Each suspension arm of a tracked vehicle swings on a fixed 20 mm pin, and we need the piece that holds the arm's two bushes. The arm has two steel plates, 4 mm thick, whose outer faces lie 29 mm either side of its middle. They will be bored to suit your piece and welded to it.

The bushes are bought: 23 mm outside, 15 mm deep, with a flange 30 mm across and 1.5 mm thick that runs against the beam's walls. Those walls stand 31 mm either side of the middle. Outside, keep within 40 mm diameter.

At full bump the pin loads the arm with up to 10 kN, and the arm swings through less than 30 degrees. Both bushes must line up after welding. Mud and water reach the joint. Quantity: 320 a year.

Welding pulls a bore out of round, and two separate bosses would also go out of line. So I use one sleeve right through the arm, turned from S355 bright bar, and ream both bush seats after welding.

It is 58 mm long, flush with the plates' outer faces. With two 1.5 mm flanges the arm is 61 mm wide between walls 62 mm apart, which leaves 1 mm of end play.

The finished bore is 23 mm for the bushes and the outside 32 mm. That wall of 4.5 mm has metal enough for the weld. But a sleeve turned to 23 mm would leave the reamer nothing to cut. So I have the bore turned to 22.5 mm, with its mouths chamfered out to 25 mm; the reamer takes 0.5 mm off the diameter after welding. The chamfers of 1 mm that remain lead the bushes in and leave a flat ring from 25 to 30 mm on each end, where the flange bears. The 10 kN spreads over two bushes of 20 × 15 mm, about 17 MPa.

CAD program (CadQuery, mm):

```python
"""Arm hub."""

import cadquery as cq

BUSH_D = 23
REAMING = 0.5  # left on the bore's diameter, to be reamed out after welding
HUB_D = 32
ARM_W = 58


def sleeve_profile(outside, bore, length, c=0.5, stock=0):
    """The bore is the finished one; its chamfers run on through the stock."""
    a, b, turned, deep = -length / 2, length / 2, bore - stock, c + stock / 2
    return [(bore + 2 * c, a), (outside - 2 * c, a), (outside, a + c), (outside, b - c), (outside - 2 * c, b), (bore + 2 * c, b), (turned, b - deep), (turned, a + deep)]


profile = sleeve_profile(HUB_D, BUSH_D, ARM_W, 1, REAMING)

result = (
    cq.Workplane("XZ")
    .polyline([(d / 2, z) for d, z in profile])
    .close()
    .revolve(360, (0, 0, 0), (0, 1, 0))
)
```
